On top of an aluminium column, 90 mm outside and 80 inside, a robot's camera head is set down and bolted. We need the piece that receives it, 100 a year.

Seen from the column's axis, the head's base has four M8 screws on a 184 mm circle at 45 degrees, and takes two 8 mm dowels on one of those diagonals, 72 mm out on one side and 68 on the other. A plug with a 68 x 14 mm flange hangs under the base and has to drop inside the column, as do screw heads that reach 34 mm from the axis. Four M4 screw heads, 7 mm across, also stand 4 mm out under the base, on a 150 mm circle midway between the M8 screws. The robot's shell is later lowered over the column through a 210 mm hole. Head and pedestal weigh 18 kg, centred 230 mm above this joint, with jolts of 1 g.

Four arms on a hub carry the screws out to 184 mm. A full disc would weigh more, and the four M4 heads would land on it and keep the base off its seat. Between the arms they hang free, 14.5 mm outside the hub. The arms end at a radius of 103 mm, so the shell's 210 mm hole passes with 2 mm to spare.

It is laser cut from 12 mm 6061-T6 and welded to the tube. The M8 threads get the full 12 mm, 1.5 diameters. Threads and dowel holes are cut after welding, because the heat would move them.

A 1 g jolt gives 18 x 9.81 x 0.23 = 41 N m, and along a diagonal one screw takes 41 / 0.184 = 220 N. The arms are 22 mm wide. At the inner dowel hole 14 mm remain, and the stress is 220 x 24 / 336 = 16 MPa, low even for metal softened by welding.

The 74 mm bore lets the plug's flange and the screw heads through. The uneven dowels allow the head on one way only.

The part in OpenSCAD (millimetres):

```openscad
// Column head. z is measured from the ground; the joint with the head's base, the upper face, is at 728.

$fn = 96;

PEDESTAL_Z = 838;
CAP_ROOF = 8;
COLUMN_D = 90;
COLUMN_HEAD = 12;
CAP_POST = 90;
PAN_BASE = 12;
BASE_PCD = 184;
SHAFT_PCD = 60;
BASE_ARM = 22;
PAN_Z = PEDESTAL_Z - CAP_ROOF - CAP_POST;  // top of the head's base
BASE_Z = PAN_Z - PAN_BASE;
BASE_DOWEL = 8;
BASE_DOWEL_AT = [72, -68];
eps = 0.01;

function around(diameter, count = 4, first = 45) =
    [for (k = [0 : count - 1])
        let (a = first + k * 360 / count)
        diameter / 2 * [cos(a), sin(a)]];

// Extrudes a plan (x, y) from z0 to z1.
module slab(z0, z1) {
    translate([0, 0, z0])
        linear_extrude(height = z1 - z0)
            children();
}

module holes(spots, diameter) {
    for (spot = spots)
        translate(spot)
            circle(d = diameter);
}

BASE_SPOTS = around(BASE_PCD);
BASE_DOWEL_SPOTS = [for (reach = BASE_DOWEL_AT) reach * [cos(45), sin(45)]];

// A hub with four arms.
module spider(length, width, angle) {
    circle(d = COLUMN_D + 24);
    for (turned = [0, 90])
        rotate(angle + turned)
            hull()
                for (side = [-1, 1])
                    translate([side * length / 2, 0])
                        circle(d = width);
}

difference() {
    slab(BASE_Z - COLUMN_HEAD, BASE_Z)
        spider(BASE_PCD, BASE_ARM, 45);
    slab(BASE_Z - COLUMN_HEAD - eps, BASE_Z + eps) {
        circle(d = SHAFT_PCD + 14);
        holes(BASE_SPOTS, 8);
        holes(BASE_DOWEL_SPOTS, BASE_DOWEL);
    }
}
```
